- Pushes the hinged tip of a gripper finger so that it curls round an object.
- Datum: the tip joint's pin, with x toward the finger's back and z toward the fingertip; finger straight.
- Lower end: a 3 mm pin at (15, -28.5), on a crank that turns about a knuckle 44 mm below the datum. Spacers leave 2.4 mm between them for the link.
- Upper end: a 3 mm pin at (5.8, 1.5), between two lugs of the tip 2.8 mm apart.
- The tip curls forward by 40°, and the upper pin goes with it.
- Keep clear of a coil spring, 5.8 mm across, round the datum pin, and of a bar that holds its leg, at x = 2.9 to 4.7, z = -11 to -8.
- Push: up to 340 N.
- Greased pins, damp air. 400 a year.

With 2.4 mm between the spacers and 2.8 mm between the lugs, the link has to be flat. I cut it by laser from 2 mm stainless 304 and drill both holes in a jig, because a laser-cut edge is too rough for a pin to turn on.

- The holes are 3.1 mm, 31.4 mm apart, and the strip round them is 5.4 mm wide.
- The link is cranked. When the tip has curled by 40°, a straight strip of this width would reach about 1 mm into the spring's coils and touch the bar. A knee near the upper end, rounded at R8 mm, moves the strip about 2 mm toward the finger's back and clears both.
- The offset adds bending: 340 N × 2.2 mm over a section modulus of 9.7 mm³ is 77 MPa, plus 31 MPa of direct push. About 110 MPa is half of what annealed 304 bears before it yields.
- Pressure on the pins is 340 / (3 × 2) = 57 MPa, which greased steel stands at this slow motion.

The part in build123d (millimetres):

```python
"""Coupling link."""

from functools import cache
from build123d import *

CRANK_T = 2
CRANK_PIN = (15, 15.5)
HEEL_PIN = (5.8, 45.5)
LINK_PIN = 3
LINK_W = 5.4
LINK_PLAY = 0.1
LINK_KNEE = (9.6, 41.3)
LINK_BEND = 8
LINK_HOLES = [(centre, LINK_PIN + LINK_PLAY) for centre in (CRANK_PIN, HEEL_PIN)]


@cache
def link_outline():
    """Without its two drilled holes. x and y are the finger's x and z, from the knuckle, 44 below the tip joint's pin."""
    with BuildSketch() as outline:
        with BuildLine():
            middle = FilletPolyline(CRANK_PIN, LINK_KNEE, HEEL_PIN, radius=LINK_BEND)
        SlotArc(middle.wire(), LINK_W)
    return outline.sketch


with BuildPart() as link:
    extrude(link_outline(), CRANK_T)
    for centre, d in LINK_HOLES:
        with Locations(centre):
            Hole(d / 2)

result = link.part
```
